- The part of a cookie press's head that the hand holds. It joins the lower head to the cap and guides the sliding carriage.
- Datum: lower seam z = 0; x towards the handle.
- Below: rim bore 65 mm. Four towers at (±15, ±15) end at z = −4; 3.5 mm screws stand 13.5 mm out of them.
- Above: cap, 50 mm across, seats at z = 39.5 round a 47.4 mm step. Its four posts, at (±5, ±14), stand at z = 28 and take 3.5 × 19 screws from below, at least 14 mm deep.
- The lever's pivot pulls the cap up with up to 530 N, at x = −10.5.
- Carriage: 18 × 19.6 mm, slides 5.7 mm. Its top ends at z = 26.8, where the lever's heel must also land, beyond x = 9.
- Button: 18.4 mm, on the seam towards −x; its flange reaches z = 13 and stops outwards at x = −23.
- Outside, with a soft skin: 70 mm at the seam, 43 mm waist at z = 27.5.
- Washed by hand; 200,000 a year.

The pull on the lever's pivot passes through this piece, so I choose PC-ABS for strength and toughness, and put one deck across the waist to take it.

The deck is 3.3 mm thick, with its top at z = 26.8 to catch the lever's heel. Under the cap's posts it is 4.5 mm, which lets a 19 mm screw reach 14.5 mm into them. An 18.4 × 20 mm opening guides the carriage with 0.2 mm a side. Two ribs below lengthen that guide to 6.5 mm at the front and back.

Four posts, 7.2 mm across, come down to the towers. The first 4 mm of each hole is clear and the screw bites in the other 9.5 mm, 2.7 diameters. The 530 N acts 10.5 mm off centre, so the two screws on the −x side carry most of it: 530 × 25.5 / 30 / 2, about 225 N each. The other two carry about 40 N each.

The waist is an undercut, so two side slides form the outside. Inside, the bell widens downwards from the deck and the neck upwards, and the cores draw out both ways. The bell's wall lies 1.3 mm inside the finished outline, which leaves room for the moulded-on skin.

CAD program (CadQuery, mm):

```python
"""Upper housing."""

from math import cos, radians, sin
import cadquery as cq

HEAD_Z = 128
SEAM_Z = 155.5
WAIST_Z = 183
CAP_Z = 195
NECK_L = 15
WALL = 2.5
DRAFT = 0.75
PLAY = 0.2
FLOOR_Z = HEAD_Z + NECK_L
FLOOR_TOP = FLOOR_Z + WALL
LOWER_H, NECK_H, GRIP_H = SEAM_Z - HEAD_Z, CAP_Z - SEAM_Z, WAIST_Z - SEAM_Z
NECK_OUT = [(21.7, GRIP_H), (21.9, 30.5), (23, 34), (24.4, 37), (25, NECK_H)]
RIM_R, STEP_R, STEP_H = 32.5, 23.7, 1.2  # the steps that locate the housings and the cap
BELL_OUT = [(33.7, 0), (33.2, 4.3), (32.1, 8), (30, 11.7), (26.3, 15.6), (22.5, 19.8), (20.8, 23.8), (20.4, GRIP_H - 0.1)]
BELL_IN = [(31.3, -2), (31, 4), (30, 7.2), (28.2, 10.4), (24.7, 14), (20.7, 18.6), (19, 22), (18.6, 23.5)]
NECK_IN = [(18.8, GRIP_H), (19.6, 31), (21.3, 35), (22.4, 38), (22.6, NECK_H + STEP_H)]
GUIDE_H = 6.5
POST_D = 7.2
POST_PILOT_D = 3
POST_PILOT_H = 21
POST_CLEAR_D = 3.8
POST_CLEAR_H = 4
SCREW_GRID = 30
TOWER_H = 6
CAP_GRID, BENCH_H = (10, 28), 1.2  # four screws on this grid tie the cap to the deck, close to the lever's pivot
TOWER_TOP, DECK_Z = FLOOR_TOP + TOWER_H, SEAM_Z + BELL_IN[-1][1]
PIVOT_Z = 192.5
STROKE = 20
LOBE_X = 14.5
LOBE_Z = 12.5
LOBE_R = 17
TRAVEL = LOBE_Z + LOBE_X * sin(radians(STROKE)) - LOBE_Z * cos(radians(STROKE))
PAWL_FRONT = -20.5
CARRIAGE_L = 18
CARRIAGE_W = 19.6
CARRIAGE_TOP = PIVOT_Z + LOBE_Z - LOBE_R
DECK_TOP = CARRIAGE_TOP - TRAVEL
BUTTON_D = 18.4
CRADLE_X = PAWL_FRONT - WALL


def up(z):
    return cq.Workplane("XY", origin=(0, 0, z))


def down(z):
    return cq.Workplane(cq.Plane((0, 0, z), (1, 0, 0), (0, 0, -1)))


def between(plane, x0, x1, width):
    """A rectangle from x0 to x1, centred on y = 0, on the given workplane."""
    return plane.center((x0 + x1) / 2, 0).rect(x1 - x0, width)


def turned(*outline):
    """A solid about z. The outline lists corners, (r, z); a list among them is a smooth curve."""
    section = cq.Workplane("XZ").moveTo(*outline[0])
    for item in outline[1:]:
        if isinstance(item, list):
            section = section.lineTo(*item[0]).spline(item[1:], includeCurrent=True)
        else:
            section = section.lineTo(*item)
    return section.close().revolve(360, (0, 0, 0), (0, 1, 0))


def button_notch(z):
    return cq.Workplane("YZ", origin=(CRADLE_X + 1, 0, z)).circle(BUTTON_D / 2 + PLAY).extrude(-30)


def post_pilots(z, grid, length):
    """Stepped holes for four housing screws, entered from below."""
    pilots = up(z).rarray(*grid, 2, 2).circle(POST_PILOT_D / 2).extrude(length, taper=DRAFT)
    clearance = up(z).rarray(*grid, 2, 2).circle(POST_CLEAR_D / 2).extrude(POST_CLEAR_H, taper=DRAFT)
    return pilots.union(clearance)


def make_upper_housing():
    deck, under, boss, gate = DECK_TOP - SEAM_Z, DECK_Z - SEAM_Z, TOWER_TOP - SEAM_Z, CARRIAGE_L / 2 + PLAY

    # two ribs guide the carriage and carry the lever's stop
    right_rib = between(down(deck), gate, gate + WALL, 60).extrude(GUIDE_H, taper=DRAFT)
    left_rib = between(down(deck), -gate - WALL, -gate, 60).extrude(GUIDE_H, taper=DRAFT)
    # cradle for the button
    cradle = between(down(LOWER_H - WALL), CRADLE_X - 2.2, CRADLE_X + 0.1, 60).extrude(LOWER_H - WALL, taper=DRAFT)
    room = turned((0, BELL_IN[0][1]), BELL_IN, (0, under)).cut(right_rib).cut(left_rib).cut(cradle)

    posts = (
        up(boss)
        .rarray(SCREW_GRID, SCREW_GRID, 2, 2)
        .circle(POST_D / 2)
        .extrude(deck - boss, taper=-DRAFT)
        .intersect(turned((0, boss), (RIM_R, boss), *[(r + 0.5, z) for r, z in BELL_IN[1:]], (0, under)))
    )

    # the locating tongue ends short of the cradle
    tongue_gap = between(up(0), -40, CRADLE_X + 1, 70).extrude(-WALL)

    # the deck is thicker under the cap's posts
    bench = (
        up(deck)
        .circle(NECK_IN[0][0] + 0.8)
        .extrude(BENCH_H)
        .cut(up(deck).rect(60, CARRIAGE_W + 3 * PLAY).extrude(BENCH_H))
    )

    opening_h = deck + BENCH_H - under
    carriage_opening = up(under).rect(2 * gate, CARRIAGE_W + 2 * PLAY).extrude(opening_h, taper=DRAFT)
    cap_holes = up(under).rarray(*CAP_GRID, 2, 2).circle(POST_CLEAR_D / 2 + 0.05).extrude(opening_h, taper=DRAFT)

    return (
        turned((0, BELL_IN[0][1]), (RIM_R - 0.3, BELL_IN[0][1]), (RIM_R - 0.15, 0), BELL_OUT, NECK_OUT, (STEP_R, NECK_H),
               (STEP_R, NECK_IN[-1][1]), NECK_IN[::-1], (NECK_IN[0][0] - 0.1, deck), (0, deck))
        .cut(room)
        .cut(button_notch(0))
        .cut(tongue_gap)
        .union(posts)
        .union(bench)
        .cut(carriage_opening)
        .cut(cap_holes)
        .cut(post_pilots(boss, (SCREW_GRID, SCREW_GRID), POST_PILOT_H))
    )


result = make_upper_housing()
```
